A drone's fuel cell hangs under a hood and needs a lower cover that comes off for service. The cover carries only itself. Datum: the fan's axis in plan; depths from the hood's underside.

- Hood: 160 mm wide, ending 107 mm aft. A separate front panel starts 97 mm ahead.
- Fan: 92 mm square, lower face 122 mm deep, blowing down at about 55 °C. Its exhaust must not return inside.
- A converter draws 2 L/s through the floor's front edge.
- Threads for 2.9 mm screws: both sides, 95 mm aft, 8 deep, and 5 mm ahead, 87 deep; front corners, 60 mm out, 92 ahead, 110 deep, facing 34° outward; rear centre, 80 deep.
- A fixed socket panel fills the rear wall from 7 to 54 mm left, down to 89 mm.
- A 6 mm hose drops through the floor 65 mm left, 98 aft.
- Leaked hydrogen must escape through the walls.
- 100 a year.

Openings are needed in the sides, corners, back and floor. A mould would want slides for most of them, and 100 a year won't pay for that, so the tub is sintered in PA12. The nylon also stands the 55 °C exhaust.

As it carries nothing but itself, the wall is 1.2 mm. Each side has 87 hexagonal holes, 9 mm across flats: 87 × 70 = 6,100 mm² for leaked gas to leave by. But hydrogen rises, and the top row ends 16 mm below the hood, so with these holes alone a layer of gas could gather there. The side and rear walls therefore have notches in their top edge, 9 mm wide and 6 mm deep, every 18 mm and clear of the screws and the socket panel: ten in each side and five at the back. They open right under the hood, with 25 × 54 = 1,350 mm² in all.

The fan stands in a square well, 96 mm outside and 93.6 mm inside, which leaves 0.8 mm on each side. A collar 8 mm high rises round it, 3 mm past the fan's lower face, and keeps the exhaust from turning back into the tub. Below the fan, sixteen slots 9 mm wide with 2 mm bars let the air out. Six shorter slots at the front edge feed the converter.

Seven screws hold the tub. A notch in the rear wall goes round the socket panel, so no lead has to be unplugged when it comes off. The purge hose has its own 6.6 mm hole.

The part in CadQuery (millimetres):

```python
"""Cell tub. The nose points to -y and left is +x. The fan's axis is at x = 0, y = -7, the hood's underside at z = 290."""

import math

import cadquery as cq

THIN = 1.2
HOSE_D = 6
HOSE_GRIP = 6
BOX_HALF = 80
BOX_BOTTOM = 163
BOX_TOP = 290
BOX_REAR = 100
BOX_ROWS = [(BOX_BOTTOM, -106, 50, -86), (242, -106, 50, -86), (268, -135, 64, -121), (BOX_TOP, -135, 64, -121)]  # height, front, its half width, start of the side
BOX_RAKE = (-15, 195)  # the bottom rises from this y to this height at the back
TUB_SPLIT = -104
HONEY, HONEY_PITCH, HONEY_Z, HONEY_ROWS = 9, 10.8, 222, 6
TOP_VENT = (9, 6)  # notches in the top edge let out the hydrogen that rises past the honeycomb: width, depth
TOP_VENT_Y, TOP_VENT_X = range(-90, 73, 18), (-60, -42, -24, -6, 66)  # in the sides, clear of the rear screws; in the back, clear of the socket panel
LID_SCREW_Y, LID_SCREW_Z = (-114.5, 88), 282
DUCT_SCREW, TRAY_SCREW_Z = (-12, 203), 180  # (y, z)
PANEL_X = (7, 54)
PANEL_Z = 201
PANEL_EAR = (0, 210)
STACK_Y = -7
STACK_Z = 252
CELLS = 70
MEA_T = 0.4
ANODE_T = 0.3
FOIL_T = 0.1
FIN_H = 1.2
PLATE_T = ANODE_T + FOIL_T + FIN_H
PORT_X = 65
PORT_Z = 20
STACK_HALF = ((CELLS + 1) * PLATE_T + CELLS * MEA_T) / 2
COLLECTOR_T = 0.4
INSULATOR_T = 1.5
END_T = 8
PORT_WASHER = (5.3, 10, 1)
END_FACE = STACK_HALF + COLLECTOR_T + INSULATOR_T
FAN_S = 92
SUMP, COLLAR_H, GRILLE = 96, 8, (9, 2)  # the fan's well in the tub's floor; its wall keeps the exhaust out of the tub; the slots and bars under it
SOLENOID_PORT = (13, 16)
PURGE_L = 42  # the purge hose ends overboard, beside the fan's jet
INTAKE = (6, 8)


def at(origin, z_dir=(0, 0, 1), x_dir=None):
    """A place whose z axis points along z_dir."""
    return cq.Location(cq.Plane(origin, x_dir or ((0, 1, 0) if abs(z_dir[0]) > 0.5 else (1, 0, 0)), z_dir))


def pos(x, y, z):
    return cq.Location(cq.Vector(x, y, z))


LEFT = (1, 0, 0)
AFT = (0, 1, 0)
FORE = (0, -1, 0)
STACK = pos(0, STACK_Y, STACK_Z)
END_PLATES = [STACK * at((0, -END_FACE, 0), FORE), STACK * at((0, END_FACE, 0), AFT)]  # the rear one is upside down
SOLENOIDS = [
    plate * pos(PORT_X, PORT_Z, END_T + PORT_WASHER[2]) * cq.Location(cq.Vector(0, 0, 0), cq.Vector(0, 0, 1), turn)
    for plate, turn in zip(END_PLATES, (180, 90))
]  # supply, purge
PURGE_PIPE = SOLENOIDS[1] * at((SOLENOID_PORT[0] - HOSE_GRIP, 0, SOLENOID_PORT[1]), LEFT)
LID_SCREWS = [at((side * BOX_HALF, y, LID_SCREW_Z), (side, 0, 0)) for side in (1, -1) for y in LID_SCREW_Y]
DUCT_SCREWS = [at((side * BOX_HALF, *DUCT_SCREW), (side, 0, 0)) for side in (1, -1)]
BEVEL = cq.Vector(BOX_HALF - BOX_ROWS[0][2], BOX_ROWS[0][3] - BOX_ROWS[0][1], 0)  # along a front corner face of the tub
BEVELS = [
    at((side * (BOX_ROWS[0][2] + BEVEL.x / 2), BOX_ROWS[0][1] + BEVEL.y / 2, 0), (side * BEVEL.y, -BEVEL.x, 0), (BEVEL.x, side * BEVEL.y, 0))
    for side in (1, -1)
]
TRAY_EARS = [bevel * pos(-6 * side, TRAY_SCREW_Z, 0) for bevel, side in zip(BEVELS, (1, -1))]
PANEL_EAR_SCREW = at((PANEL_EAR[0], BOX_REAR, PANEL_EAR[1]), AFT)
TUB_SCREWS = [*LID_SCREWS, *DUCT_SCREWS, *TRAY_EARS, PANEL_EAR_SCREW]


def both_sides(half):
    return [*half, *((-x, y) for x, y in reversed(half))]


def rod(place, d, length):
    """A cylinder that starts at a place and runs along its z."""
    return cq.Solid.makeCylinder(d / 2, length).moved(place)


def bore(place, d, depth):
    """A hole that goes in from a place, against its z."""
    return rod(place * pos(0, 0, -depth), d, depth)


def block(x, y, z):
    """A box between two values on each axis."""
    return cq.Workplane("XY", origin=(x[0], y[0], z[0])).box(x[1] - x[0], y[1] - y[0], z[1] - z[0], centered=False)


def well(wall, bottom, height):
    """The rounded block of the fan's well, less a wall all round."""
    return (
        cq.Workplane("XY", origin=(0, STACK_Y, bottom))
        .rect(SUMP - 2 * wall, SUMP - 2 * wall)
        .extrude(height)
        .edges("|Z")
        .fillet(5 - wall)
    )


def tub_plan(row, wall=0):
    z, front, flat, side = row
    half = [(flat - 0.35 * wall, front + wall), (BOX_HALF - wall, side + 0.5 * wall), (BOX_HALF - wall, BOX_REAR - wall)]
    points = both_sides(half)
    return cq.Sketch().polygon([*points, points[0]]).vertices().fillet(5 - wall).reset().moved(pos(0, 0, z))


def tub_body(wall=0):
    rows = [(z + wall * (0 < k < 3) * 0.4, *rest) for k, (z, *rest) in enumerate(BOX_ROWS)]
    y, z = BOX_RAKE
    floor = [(-150, 100), (BOX_REAR + 1, 100), (BOX_REAR + 1, z + 1.04 * wall), (y, BOX_BOTTOM + wall), (-150, BOX_BOTTOM + wall)]
    under = cq.Workplane("YZ", origin=(-BOX_HALF - 1, 0, 0)).polyline(floor).close().extrude(2 * BOX_HALF + 2)
    return (
        cq.Workplane("XY")
        .placeSketch(*(tub_plan(row, wall) for row in rows))
        .loft(ruled=True)
        .cut(under)
        .union(well(wall, BOX_BOTTOM + wall, z - BOX_BOTTOM))
    )


def honeycomb(middle, bottom, columns, rows):
    radius = HONEY / math.sqrt(3)
    corners = [(radius * math.cos(math.radians(a)), radius * math.sin(math.radians(a))) for a in range(30, 390, 60)]
    cells = [
        (middle + HONEY_PITCH * (i - (columns - 1 - j % 2) / 2), bottom + HONEY_PITCH * 0.866 * j)
        for j in range(rows)
        for i in range(columns - j % 2)
    ]
    return cq.Sketch().push(cells).polygon([*corners, corners[0]]).reset()


tub = tub_body().cut(tub_body(THIN)).cut(block((-99, 99), (-200, TUB_SPLIT), (BOX_BOTTOM, BOX_TOP)))

side_vents = (
    cq.Workplane("YZ", origin=(-BOX_HALF - 1, 0, 0))
    .placeSketch(honeycomb(3, HONEY_Z, 15, HONEY_ROWS))
    .extrude(2 * BOX_HALF + 2)
)
tub = tub.cut(side_vents)
for bevel, side in zip(BEVELS, (1, -1)):
    tub = tub.cut(cq.Workplane(cq.Plane(bevel)).placeSketch(honeycomb(2 * side, HONEY_Z - 18, 3, 4)).extrude(-3))

width, depth = TOP_VENT
notches = cq.Workplane("XY", origin=(0, 0, BOX_TOP - depth))
tub = tub.cut(notches.pushPoints([(0, y) for y in TOP_VENT_Y]).rect(2 * BOX_HALF + 2, width).extrude(depth + 1))
notches = cq.Workplane("XY", origin=(0, 0, BOX_TOP - depth))
tub = tub.cut(notches.pushPoints([(x, BOX_REAR) for x in TOP_VENT_X]).rect(width, 4 * THIN).extrude(depth + 1))

# the collar round the fan
tub = tub.union(well(0, BOX_BOTTOM, COLLAR_H).cut(well(THIN, BOX_BOTTOM, COLLAR_H)))

# exhaust grille under the fan, and the converter's intake
slot, bar = GRILLE
grille = (
    cq.Workplane("XY", origin=(0, STACK_Y, BOX_BOTTOM))
    .rarray(slot + bar, FAN_S / 2, 8, 2)
    .rect(slot, FAN_S / 2 - bar)
    .extrude(THIN)
    .edges("|Z")
    .fillet(2)
)
intake = (
    cq.Workplane("XY", origin=(0, TUB_SPLIT, BOX_BOTTOM))
    .rarray(slot + bar, 1, INTAKE[0], 1)
    .rect(slot, 2 * INTAKE[1])
    .extrude(THIN)
    .edges("|Z")
    .fillet(2)
)
tub = tub.cut(grille).cut(intake)

tub = tub.cut(block(PANEL_X, (BOX_REAR - THIN, BOX_REAR), (PANEL_Z, BOX_TOP)))
tub = tub.cut(rod(PURGE_PIPE, HOSE_D + 0.6, PURGE_L))
for screw in TUB_SCREWS:
    tub = tub.cut(bore(screw * pos(0, 0, 1), 3.2, 4))

result = tub
```
